- Holds the bearings of a robot's turning neck inside its body.
- Datum: neck axis and table; mm.
- Bearings: two, 26 outside, 5 wide, lower faces at heights 72 and 87. The neck presses them towards each other.
- Loads: 18 N along the axis when the robot is snatched up; a 2 N tap on the head at height 184.
- Body: base towers below and shell bosses above meet it at heights 76 and 78, 36 to each side and 26.5 fore and aft, with 2.9 screws. Two 2.2 screws into the shell, 27 to each side.
- Shell collar: bore 29.4, from height 92 up; must be concentric with the neck.
- Gear cover: seats at height 62.5, 19 to each side and 19 fore and aft, 2.2 screws.
- Button carrier: hangs below, 24.5 to each side, 28.5 forward, 2.2 screws.
- Speaker boxes: push inward with 37 N, 41.1 to each side.
- 10,000 a year.

Everything here hangs on one true axis, so deck and bearing tube are one moulding in glass-filled nylon, which is stiff and creeps little under a pressed bearing.

The tap loads the lower bearing with 2 × 94.5 / 15 = 13 N, so strength is easy and alignment is the task. The seats are moulded 0.3 mm a side too small and then bored to 25.96 mm in one chucking. Moulding alone would not hold that fit, nor keep both seats in line. Between them the bore narrows to shoulders that take the push of the two bearings.

The tube's top is a 29.2 mm spigot that centres the shell's collar. Six 1.4 mm gussets tie the tube to the deck, which is only 2 mm thick and 82 × 63 mm, with a short tab at front and back. Its side edges end at 41 mm, where the speaker boxes bear. Four posts reach down 13.5 mm to the gear cover, and two short bosses on top give the button carrier's screws their thread.

The model, in FreeCAD:

```python
"""Chassis."""

import math
import FreeCAD as App
import Part
from FreeCAD import Vector

X = Vector(1, 0, 0)
Z = Vector(0, 0, 1)
SIDES = (1, -1)
DRAFT = 0.6
WALL, RIB = 2, 1.2
BOSS, PILOT, CLEAR = 4.4, 1.7, 2.5  # for 2.2 screws
BIG_CLEAR = 3.3


def corners(a, b, middle=0):
    return [(i * a, middle + j * b) for i in SIDES for j in SIDES]


def pair(a, b):
    return [(a, b), (-a, b)]


COLLAR_BORE = 29.4
TOWERS = corners(36, 26.5)  # base screws
BUTTON_Y = -45.3
BUTTON_BACK = -9.5
SWITCH_HEIGHT = 4.7
BUTTON_BOARD_Y = BUTTON_Y - BUTTON_BACK + SWITCH_HEIGHT
SHROUD_BAR = 3.3
SHROUD_SCREWS = pair(24.5, -28.5)
DECK_Z, DECK_EDGE = 76, 41
DECK_SCREWS = pair(27, 0)
BEARING_D = 26
BEARING_W = 5
BEARING_ZS = (72, 87)
SHOULDER_Z = BEARING_ZS[1] + BEARING_W
SEAT_D = BEARING_D - 0.04
COVER_Z = 60.5
COVER_SCREWS = corners(19, 19)


def slope(length, draft=DRAFT):
    return length * math.tan(math.radians(draft))


def peg(at, way, d, length, draft):
    """A boss or a core pin of diameter d at its start; it narrows by the draft, or widens if that is negative."""
    return Part.makeCone(d / 2, d / 2 - slope(length, draft), length, Vector(*at), way)


def pilot(at, way, d, length):
    """A cored hole in which a screw forms its thread."""
    return peg(at, way, d + 0.06, length, 0.53)


def rib(at, way, across, width, thick, length, draft=DRAFT):
    """A drafted rib, width by thick at its root."""
    side, less = way.cross(across), 2 * slope(length, draft)

    def outline(w, t, height):
        middle = Vector(*at) + way * height
        signs = [(-1, -1), (1, -1), (1, 1), (-1, 1), (-1, -1)]
        return Part.makePolygon([middle + across * (i * w / 2) + side * (j * t / 2) for i, j in signs])

    return Part.makeLoft([outline(width, thick, 0), outline(width - less, thick - less, length)], True, True)


def turned(points):
    """The solid of revolution about z of a profile of (radius, height)."""
    profile = Part.makePolygon([Vector(r, 0, z) for r, z in points + points[:1]])
    return Part.Face(profile).revolve(Vector(0, 0, 0), Z, 360)


def rounded_plate(length, width, radius):
    """A plate of the deck with rounded corners."""
    box = Part.makeBox(length, width, WALL, Vector(-length / 2, -width / 2, DECK_Z))
    return box.makeFillet(radius, [e for e in box.Edges if e.BoundBox.ZLength > WALL / 2])


def chassis_bore(stock):
    mouth, seat, shoulder, (low, high) = SEAT_D / 2 + 0.4, SEAT_D / 2 - stock, SEAT_D / 2 - 1.1, BEARING_ZS
    return turned([(0, low), (mouth, low), (seat, low + 0.4 + stock), (seat, low + BEARING_W), (shoulder, low + BEARING_W), (shoulder + 0.15, high), (seat, high),
                   (seat, SHOULDER_Z - 2 * stock), (mouth, SHOULDER_Z + 0.8), (mouth, 95), (0, 95)])


stock = 0.0

top, tower_y = DECK_Z + WALL, TOWERS[0][1]
gusset = rib((21, 0, top), Z, X, 16, RIB + 0.2, 11).common(
    turned([(14, top), (28, top), (28, top + 1), (15.5, top + 10), (14, top + 10)]))

deck = rounded_plate(2 * DECK_EDGE, 2 * tower_y + 10, 5)
deck = deck.fuse(rounded_plate(30, 2 * (SHROUD_BAR - BUTTON_BOARD_Y), 2.5)).removeSplitter()
holes = [Part.makeCylinder(BIG_CLEAR / 2, WALL + 2, Vector(x, y, DECK_Z - 1)) for x, y in TOWERS]
holes += [Part.makeCylinder(CLEAR / 2, WALL + 2, Vector(x, y, DECK_Z - 1)) for x, y in DECK_SCREWS]
deck = deck.cut(holes)

# The bearing tube pilots in the collar of the shell
spigot = COLLAR_BORE / 2 - 0.1
tube = turned([(0, BEARING_ZS[0]), (15.1, BEARING_ZS[0]), (15.2, DECK_Z), (15.3, top), (15.1, SHOULDER_Z - 0.3), (spigot, SHOULDER_Z - 0.3),
               (spigot, 94.3), (spigot - 0.2, 94.6), (0, 94.6)])
gussets = [gusset.rotated(Vector(0, 0, 0), Z, angle) for angle in range(30, 360, 60)]
bosses = [peg((x, y, COVER_Z + WALL), Z, BOSS, DECK_Z - COVER_Z - WALL, -DRAFT) for x, y in COVER_SCREWS]
bosses += [peg((x, y, top), Z, BOSS + 0.1, 3.5, 1) for x, y in SHROUD_SCREWS]
chassis = deck.multiFuse([tube] + gussets + bosses).removeSplitter()

pilots = [pilot((x, y, top + 3.5), Vector(0, 0, -1), PILOT, 6) for x, y in SHROUD_SCREWS]
pilots += [pilot((x, y, COVER_Z + WALL), Z, PILOT, DECK_Z - COVER_Z - WALL) for x, y in COVER_SCREWS]
chassis = chassis.cut([chassis_bore(stock)] + pilots).removeSplitter()

result = chassis
Part.show(result)
```
